Two of these hold a small video camera between the decks of a drone, one on each side. Take the datum at the middle of the lower slot, on the lower deck's upper face; aft and up are positive.

- The decks are 30 mm apart. The lower is 3 mm thick, the upper 2 mm.
- Each has a slot 7.07 mm long and 2.07 mm wide, one above the other. Screws nearby pull the upper deck down onto its posts.
- The camera, 6 g and 19 mm wide, has an M2 thread at its pivot, 1.5 mm aft and 15.5 mm up, and a second one 5 mm below the pivot when level.
- It tilts by hand from level to 40 degrees up, stops at both ends and stays where it is set.
- No rattle is allowed, as it would shake the picture.
- 4,000 pieces a year.

Rattle is the main risk, so the decks clamp the plate. Its shoulders stand 30.08 mm apart in a 30 mm gap, and the upper deck's screws pinch it. Tabs 7 mm long locate it in the slots and end 0.3 mm short of the decks' outer faces. Reliefs of 1.8 mm beside the tabs clear the cutter's corner radius, so nothing left in the corner holds the shoulders off the decks.

The plate is routed from 2 mm 6061-T6, tumbled and anodised. It is 28 mm long at the foot and 22 mm at the head, for a steady stand, and 13 mm at the waist beside the camera.

The pivot has a 2.2 mm hole. The second screw runs in a curved slot of 5 mm radius, as wide as that hole. Its ends allow for the screw's 0.1 mm of play on each side, so they stop the tilt at 0 and 40 degrees. Tightening the screws holds the angle by friction.

The part in FreeCAD (millimetres):

```python
"""Camera plate. Drawn flat: x points aft, and y up from the lower deck's upper face. The brief's datum lies at x = -118, y = 0."""

import math
import FreeCAD as App
import Part
from FreeCAD import Vector

HEAD_H = 3  # the drone stands on screw heads of this height, under the lower deck
PLATE_T = 3
ARM_T = 6
TOP_T = 2
CHEEK_T = 2
SHORT_POST = 21
LONG_POST = SHORT_POST + PLATE_T + ARM_T
Z_LOWER = HEAD_H
Z_ARM = Z_LOWER + PLATE_T
M2_CLEAR = 2.2
CAMERA_Y = -116.5
CAMERA_Z = 21.5
CAMERA_TILT_MAX = 40
TAB_Y = -118
TAB_L = 7
RELIEF_D = 1.8
CLAMP_R = 5
CHEEK_PINCH = 0.04  # each shoulder of a camera plate stands so much beyond the standoffs, so that the top screws clamp it


def outline(corners):
    """A face from corners (x, y, radius). A corner of radius 0 gets a cutter relief in its shoulder, which runs along x."""
    edges, ends = [], []
    for before, (x, y, r), after in zip([corners[-1], *corners], corners, [*corners[1:], corners[0]]):
        at = Vector(x, y, 0)
        a = (Vector(before[0], before[1], 0) - at).normalize()
        b = (Vector(after[0], after[1], 0) - at).normalize()
        if r:
            half = a.getAngle(b) / 2
            reach = r / math.tan(half)
            middle = at + (a + b).normalize() * (r / math.sin(half) - r)
            ends.append((at + a * reach, middle, at + b * reach))
        elif abs(a.x) > abs(a.y):  # from the shoulder to the tab
            ends.append((at + a * RELIEF_D, at + (a - b) * (RELIEF_D / 2), at))
        else:  # from the tab to the shoulder
            ends.append((at, at + (b - a) * (RELIEF_D / 2), at + b * RELIEF_D))
    for (start, middle, end), following in zip(ends, [*ends[1:], ends[0]]):
        edges.append(Part.Arc(start, middle, end).toShape())
        edges.append(Part.LineSegment(end, following[0]).toShape())
    return Part.Face(Part.Wire(edges))


def polar(center, radius, angle):
    """The point at a radius and an angle in degrees around a center."""
    return center + Vector(math.cos(math.radians(angle)), math.sin(math.radians(angle)), 0) * radius


front, back = TAB_Y - TAB_L / 2, TAB_Y + TAB_L / 2
low, high = 0.3 - PLATE_T, LONG_POST + TOP_T - 0.3
foot, head = -CHEEK_PINCH, LONG_POST + CHEEK_PINCH
plate = outline([(-131, foot, 0.5), (front, foot, 0), (front, low, 0.5), (back, low, 0.5), (back, foot, 0), (-103, foot, 0.5), (-109, 9, 6), (-109, 22, 6),
                 (-106, head, 0.5), (back, head, 0), (back, high, 0.5), (front, high, 0.5), (front, head, 0),
                 (-128, head, 0.5), (-122, 21, 6), (-122, 11, 6)]).extrude(Vector(0, 0, CHEEK_T))

camera = Vector(CAMERA_Y, CAMERA_Z - Z_ARM, 0)
hole = Part.makeCylinder(M2_CLEAR / 2, CHEEK_T + 2, camera - Vector(0, 0, 1))

# the second screw's slot ends the tilt
play = math.degrees((M2_CLEAR - 2) / 2 / CLAMP_R)
start, end = -90 + play - CAMERA_TILT_MAX, -90 - play
inner, outer = CLAMP_R - M2_CLEAR / 2, CLAMP_R + M2_CLEAR / 2
start_cap = polar(polar(camera, CLAMP_R, start), M2_CLEAR / 2, start - 90)
end_cap = polar(polar(camera, CLAMP_R, end), M2_CLEAR / 2, end + 90)
swing = Part.Wire([
    Part.Arc(polar(camera, outer, start), polar(camera, outer, (start + end) / 2), polar(camera, outer, end)).toShape(),
    Part.Arc(polar(camera, outer, end), end_cap, polar(camera, inner, end)).toShape(),
    Part.Arc(polar(camera, inner, end), polar(camera, inner, (start + end) / 2), polar(camera, inner, start)).toShape(),
    Part.Arc(polar(camera, inner, start), start_cap, polar(camera, outer, start)).toShape(),
])
slot = Part.Face(swing).extrude(Vector(0, 0, CHEEK_T + 2))
slot.translate(Vector(0, 0, -1))

result = plate.cut(hole).cut(slot)
Part.show(result)
```
